- Pads the lower back against the metal plate and belt of a hip exoskeleton.
- Datum: the wearer's midline, and height above the hip axis.
- Plate: flat, 160 wide, from -7 to 129 high, 3 thick. Two windows leave only a frame and a crossbar of it: the lower is up to 132 wide, from 0 to 62 high, the upper up to 140 wide, from 80 to 122 high. M4 screw heads stand 2.2 proud of it at ±74, 25 and ±61.5, 64.3.
- Beyond the plate the belt wraps forward on both sides by 52 degrees, inner radius 64. A flat cable, 2 mm thick, lies on the belt at the left bend and must not be pressed into the wearer.
- Load: up to 36 N m tips the plate against the back, for moments at a time.
- Sweat; the aid goes from patient to patient, so this part is washed or replaced often, without tools.
- 1,500 a year.

A part that is washed and replaced often should be cheap and flat. It is die-cut from 6 mm foam with a cloth face, bends to the body when fitted, and holds to the plate by hook tape.

The tipping load peaks at the plate's upper and lower edges. The windows bear next to nothing. The metal round them has a second moment of area of 14.0 × 10⁻⁶ m⁴ about a line 66 high, so the lower edge, 0.073 m from it, presses with 36 × 0.073/(14.0 × 10⁻⁶) = 188 kPa, and the upper one with 162 kPa. The foam therefore covers the whole plate, from -9 to 132 high. It must be a firm closed-cell grade, which keeps at least half its thickness under 190 kPa; soft upholstery foam would go flat. Over all four screw heads 3.8 mm of it remains. There are no holes for them: a 6 mm hole, say, is 1.6 mm narrower than the 7.6 mm head, so it wouldn't take the head in, and would only bare steel toward the back.

The blank is 271 mm long, so it runs past the plate and round both bends of the belt. There its outer face has a radius of 61 against the belt's 64. The 3 mm between them, the plate's own thickness, gives the 2 mm cable its room. Toward the ends the lower edge rises to 80, which frees the hips when the wearer sits.

The part in CadQuery (millimetres):

```python
"""Lumbar cushion."""

import math
import cadquery as cq

BELT_T = 2.5
BELT_BACK = 138
BELT_FLAT = 80
LUMBAR_BEND = (52, 64)
LUMBAR_EDGE = [(60, -11), (76, -8), (88, -1), (97, 11), (108, 35), (117, 53), (128, 67), (139, 76)]
BELT_TOP = 135
LUMBAR_PLATE_T = 3
CUSHION_T = 6


def make_lumbar_cushion():
    angle, radius = LUMBAR_BEND[0], LUMBAR_BEND[1] - LUMBAR_PLATE_T - CUSHION_T
    back = BELT_BACK - BELT_T - LUMBAR_PLATE_T
    length = math.radians(angle) * (radius + CUSHION_T / 2)
    shorter, top = (radius + CUSHION_T / 2) / (LUMBAR_BEND[1] + BELT_T / 2), BELT_TOP - 3
    low = [(min(s, BELT_FLAT + (s - BELT_FLAT) * shorter), z + 2) for s, z in LUMBAR_EDGE[:-1]]
    low.append((BELT_FLAT + length + 3, LUMBAR_EDGE[-1][1] + 4))

    # One half of the flat blank
    blank = (
        cq.Workplane("XZ", origin=(0, back, 0))
        .moveTo(0, low[0][1])
        .lineTo(*low[0])
        .spline(low[1:], includeCurrent=True)
        .lineTo(low[-1][0], top)
        .lineTo(0, top)
        .close()
        .extrude(CUSHION_T)
    )

    def stretch(start, end):
        zone = cq.Workplane("XY").box(end - start, 400, 400, centered=(False, True, True))
        return blank.intersect(zone.translate((start, 0, 0)))

    # The rolled bend, lofted through rulings across the blank
    outer = radius + CUSHION_T
    centre_y = back - outer
    back_face = blank.faces(">Y").val()
    count = max(int(angle / 10), int(length / 6), 4)
    rulings = []
    for k in range(count + 1):
        s = BELT_FLAT + length * k / count
        line = cq.Edge.makeLine(cq.Vector(s, back, -999), cq.Vector(s, back, 999))
        bottom = min(v.Z for v in back_face.intersect(line).Vertices())
        a = math.radians(angle * k / count)
        corners = [(outer, top), (outer, bottom), (radius, bottom), (radius, top)]
        rulings.append(
            cq.Wire.makePolygon(
                [cq.Vector(BELT_FLAT + r * math.sin(a), centre_y + r * math.cos(a), z) for r, z in corners],
                close=True,
            )
        )
    bend = cq.Workplane(obj=cq.Solid.makeLoft(rulings))

    # The flat tip beyond the bend
    tip = (
        stretch(BELT_FLAT + length, BELT_FLAT + length + 50)
        .translate((-length, 0, 0))
        .rotate((BELT_FLAT, centre_y, 0), (BELT_FLAT, centre_y, 1), -angle)
    )

    half = stretch(0, BELT_FLAT).union(bend, tol=1e-3).union(tip, tol=1e-3)
    return half.mirror("YZ", union=True)


result = make_lumbar_cushion()
```
